An elastic pad softens the blow when a robot's shoulder swings past its range. Each arm has one on either end of a steel stop, so 600 are needed a year.

- Seat: the stop's flat end, 16 mm radially (radius 89 to 105) by 37 mm along the axis. The 37 mm start at the arm's machined face.
- The abutment covers only the 17 mm farthest from the arm.
- At the end of normal travel 13.8 mm remains between the steel stop and the cast-iron abutment at the inner edge, 89 mm from the axis. The pad must not touch there, but must touch within 3° more.
- Force: 5.6 kN with the loaded arm leaning on it, 15 kN at the drive's peak, after which it may be renewed.
- Oil mist and splashes.

Three degrees at 89 mm radius is 4.7 mm, so the thickness may lie between 9.1 and 13.8 mm. I take 10 mm, which leaves 3.8 mm free in normal work.

The pad covers the whole steel end except for 0.5 mm beside the arm, so that it does not rub there: 16 x 36.5 mm. Only 16 x 17 mm is struck. That is 21 MPa under the leaning arm and 55 MPa at peak, more than I would ask of it twice, and the brief allows renewal.

Polyurethane of 95 Shore A takes such pressure and stands oil; a soft grade, of 70 Shore A or so, would be squeezed to less than half its thickness by the leaning arm alone. A plain block can be sawn from 10 mm strip with no tool to pay for, and bonded on, since screws would leave hard spots in the struck face.

The model, in CadQuery:

```python
"""Stop pad."""

import cadquery as cq

BAND_R = (89, 105)
BAND_X = (-110, -73)
BAND_W = BAND_X[1] - BAND_X[0]
BAND_T = 10

result = (
    cq.Workplane("XY", origin=(BAND_R[0], 0.5, 0))
    .box(BAND_R[1] - BAND_R[0], BAND_W - 0.5, BAND_T, centered=False)
)
```
